The fingers of one hand pull this lever to draw a cable out of a pole. Datum: its pivot; x back, y up, in mm. It turns on two 6.8 mm hollow bosses that meet at the middle of the handle, in a window 13 wide whose front edge lies on the line from (−22, −8) to (−9, −23.5) and ends at the handle's underside, at y −14.5. That edge should stay covered as the lever moves.

The 1.5 mm cable comes from a flared mouth near (−35, −5), sloping down 15° to 19°. It ends in a finished barrel, 6 mm across and 6.2 long, lying parallel to the pivot, which must hook in and swivel. We need 8.7 mm of cable in 33° of swing, and the lever can go 12° further. At rest it stops against a ledge 4.4 above the pivot, ahead of x −16.

Worst load: 150 N at 52 mm from the pivot, or 580 N in the cable. Hands may be wet. Quantity: 200,000 a year.

8.7 mm in 33° asks for a mean arm of 15 mm. I put the barrel's seat 11 mm ahead of the pivot and 11 mm below it, so the arm grows from 13.5 to 15.5 mm as the lever swings.

With 580 N on the seat I use 30% glass-filled nylon, injection moulded along the pivot. The lever is 12 mm wide and hollow from behind, formed by one side core. That leaves cheeks of about 2.7 mm beside the seat. The seat is 6.2 mm across, and the barrel bears on it with 23 to 27 MPa beside the cable's slit. The slit is 1.8 mm wide and open, so the finished cable drops in.

A hood of 21.5 mm radius about the pivot covers the window's front edge and keeps the same small gap as it turns. Its flat top meets the ledge at rest. The front is waved for the fingers, with edges rounded to 2.5 mm.

CAD program (FreeCAD, mm):

```python
"""Trigger."""

from math import pi, radians, sin, sqrt, tan
import FreeCAD as App
import Part
from FreeCAD import Vector

DRAFT, RIB_DRAFT = 1, 0.6
RIB_SLOPE = tan(radians(RIB_DRAFT))
RIB = 1.4
PLAY = 0.2
JOURNAL_BORE = 7  # the trigger turns on the handle's two hollow bosses
CABLE_SLOT = 1.8
END_D = 6
END_ROOM = END_D + PLAY
DETENT_R = 8.5
BALL_ROOM = 5.3
GRIP_H = 100
LEDGE_Y = DETENT_R - BALL_ROOM / 2 - RIB  # the height of the handle's ledge, against which the trigger rests
TRIGGER_W = 12
TRIGGER_EDGE = 2.5
HOOK, HOOD_R, CHANNEL_W, CHANNEL_X = Vector(-11, -11, 0), 21.5, 7.5, 30  # the hood is round about the pivot, and keeps the window shut
TRIGGER = [(6.5, 6.5, 6), (-5, 6.5, 6), (-9, LEDGE_Y, 6), (-HOOD_R, LEDGE_Y, 3),  # x, y, corner radius
           (-HOOD_R, -HOOD_R * tan(pi / 8), HOOD_R), (-12, 12 - HOOD_R * sqrt(2), 6),
           (-12, -29, 15), (-18, -39, 20), (-18.5, -58, 8), (-28.5, -65, 6), (-25, -78.5, 5.5),
           (-7.5, -64, 18), (-10, -42, 12), (1, -31, 18), (3, -13, 10), (6.5, -4, 6)]
SEAT = [(HOOK.x - END_D / 2, HOOK.y + side * END_ROOM / 2, END_D / 2) for side in (1, -1)]
CHANNEL = [(CHANNEL_X, 8, 0), (-18, 8, 0), (-18, -5, 2), (-7, -5.3, 1), (-7, -7.7, 1), *SEAT, (-7, -14.3, 0.5), (-7, -16.5, 1), (-9, -17, 1),
           (-9, -30, 15), (-15, -40, 17), (-15.5, -61, 9), (-23.5, -66, 3), (-22.5, -71.5, 2), (CHANNEL_X, -73, 0)]


def rounded(corners, inset=0):
    """An outline through (x, y, corner radius), counterclockwise; its rounded corners and sides may be set in."""
    points = [Vector(x, y, 0) for x, y, _ in corners]
    edges = []
    for i, (x, y, r) in enumerate(corners):
        corner = points[i]
        start = end = corner
        if r:
            back = (points[i - 1] - corner).normalize()
            ahead = (points[(i + 1) % len(points)] - corner).normalize()
            inward = (back + ahead).normalize()
            half = back.getAngle(ahead) / 2
            center = corner + inward * (r / sin(half))
            convex = ahead.cross(back).z > 0
            scale = (r - inset if convex else r + inset) / r
            start = center + (corner + back * (r / tan(half)) - center) * scale
            middle = center - inward * (r * scale)
            end = center + (corner + ahead * (r / tan(half)) - center) * scale
        if i:
            edges.append(Part.LineSegment(last, start).toShape())
        else:
            first = start
        if r:
            edges.append(Part.Arc(start, middle, end).toShape())
        last = end
    edges.append(Part.LineSegment(last, first).toShape())
    return Part.Wire(edges)


def drafted(corners, height, angle=DRAFT):
    """An outline raised from z = 0, with sides that lean in."""
    bottom = rounded(corners)
    top = rounded(corners, height * tan(radians(angle))).translated(Vector(0, 0, height))
    return Part.makeLoft([bottom, top], True, True)


def slot(x, low, high, width):
    """A slot outline across the x axis, with its round ends centred at y = low and y = high."""
    r = width / 2
    a, b = Vector(x, low, -r), Vector(x, high, -r)
    c, d = Vector(x, high, r), Vector(x, low, r)
    return Part.Wire([
        Part.LineSegment(a, b).toShape(),
        Part.Arc(b, Vector(x, high + r, 0), c).toShape(),
        Part.LineSegment(c, d).toShape(),
        Part.Arc(d, Vector(x, low - r, 0), a).toShape(),
    ])


def slit(reach):
    """The way by which the cable is laid into the seat at the hook: the cable leaves toward -x, and the slit is open toward +y."""
    depth = reach + END_D
    wide = CABLE_SLOT + 2 * depth * RIB_SLOPE
    x, low, high = HOOK.x - reach, HOOK.y, HOOK.y + 2 * reach
    return Part.makeLoft([slot(x, low, high, CABLE_SLOT), slot(x + depth, low, high, wide)], True, True)


def trigger_channel():
    """The trigger is hollow from behind. The cable drops into a slit in its hood, and draws the nipple into a seat where it swivels"""
    wide = CHANNEL_W / 2
    narrow = wide - 2 * CHANNEL_X * RIB_SLOPE
    wedge = Part.Face(Part.makePolygon([
        Vector(CHANNEL_X, -GRIP_H, -wide),
        Vector(-CHANNEL_X, -GRIP_H, -narrow),
        Vector(-CHANNEL_X, -GRIP_H, narrow),
        Vector(CHANNEL_X, -GRIP_H, wide),
        Vector(CHANNEL_X, -GRIP_H, -wide),
    ])).extrude(Vector(0, 2 * GRIP_H, 0))
    outline = rounded(CHANNEL).translated(Vector(0, 0, -TRIGGER_W))
    channel = Part.Face(outline).extrude(Vector(0, 0, 2 * TRIGGER_W))
    return wedge.common(channel).fuse(slit(2 * END_D))


bore = Part.makeCone(JOURNAL_BORE / 2, JOURNAL_BORE / 2 + TRIGGER_W * RIB_SLOPE, TRIGGER_W)

trigger = drafted(TRIGGER, TRIGGER_W / 2)
top_face = max(trigger.Faces, key=lambda face: face.CenterOfMass.z)
trigger = trigger.makeFillet(TRIGGER_EDGE, top_face.Edges)
trigger = trigger.cut(bore)
trigger = trigger.fuse(trigger.mirror(Vector(0, 0, 0), Vector(0, 0, 1)))
trigger = trigger.cut(trigger_channel())

result = trigger
Part.show(result)
```
